At each end of a linear carriage a 1 mm rubber seal needs a stiff plate behind it. The plate also takes the knock when the carriage reaches its end stops.

Coordinates are (y from the middle, z from the rail's base). M3 screws at (±22.5, 33) and (±8, 15.5) clamp the plate on plastic bosses. Two 8 mm rubber stops hit it at (±15.5, 16), with 245 N between them. Through it pass a 15 mm turning screw at (0, 31), an M4 grease nipple at (−15, 38) that seats on it, and the ends of two 0.8 mm wires at (±25.5, 20), which it must steady. The rail round it is a channel 62 mm wide with its floor at z 10; only the rubber may touch that. Keep it below z 46. Every millimetre of thickness costs stroke. We need 800 a year.

This is a flat plate with eight holes, so it is laser-cut from 1.2 mm DC01 and blackened. Steel this thin spreads the stops' 122 N each and costs little stroke.

It is 57 mm wide and runs from z 12 to 45, with 2 mm corners. That keeps it 2.5 mm off the rail's walls and 2 off its floor, yet it supports the rubber nearly to its lip.

The screw's hole is 17 mm, 1 mm clear all round. The wires' holes are only 1.2 mm, so they hold the ends in place. The M3 holes are 3.4 and the nipple's is 4.5. The areas round (±15.5, 16) have no holes, so the rubber stops land on whole metal.

The model, in CadQuery:

```python
"""Wiper backing, lying flat: y and z from the rail are X and Y here, and the thickness is along Z."""

import cadquery as cq

AXIS_Z = 31
RACE_Z = 20
BLOCK_BOTTOM = 12
CAP_SCREWS = [(-22.5, 33), (22.5, 33), (-8, 15.5), (8, 15.5)]  # M3
NIPPLE_AT = (-15, 38)  # M4
WIRE_HOOK_Y = 25.5
WIPER_TOP = 45
BACKING_T, BACKING_W, BACKING_R, BACKING_BORE, BACKING_HOOK_HOLE = 1.2, 57, 2, 17, 1.2
CLEARANCE = {2: 2.4, 2.5: 2.9, 3: 3.4, 4: 4.5, 6: 6.6}


def end_holes(bore, screw, hook):
    """(y, z, diameter) of the holes in a wiper or its backing."""
    return [(0, AXIS_Z, bore), (*NIPPLE_AT, CLEARANCE[4]), *[(y, z, screw) for y, z in CAP_SCREWS], *[(s * WIRE_HOOK_Y, RACE_Z, hook) for s in (-1, 1)]]


BACKING_HOLES = end_holes(BACKING_BORE, CLEARANCE[3], BACKING_HOOK_HOLE)

backing = (
    cq.Workplane("XY")
    .center(0, (BLOCK_BOTTOM + WIPER_TOP) / 2)
    .rect(BACKING_W, WIPER_TOP - BLOCK_BOTTOM)
    .extrude(BACKING_T)
    .edges("|Z")
    .fillet(BACKING_R)
)
for y, z, d in BACKING_HOLES:
    backing = backing.cut(cq.Workplane("XY").center(y, z).circle(d / 2).extrude(BACKING_T))

result = backing
```
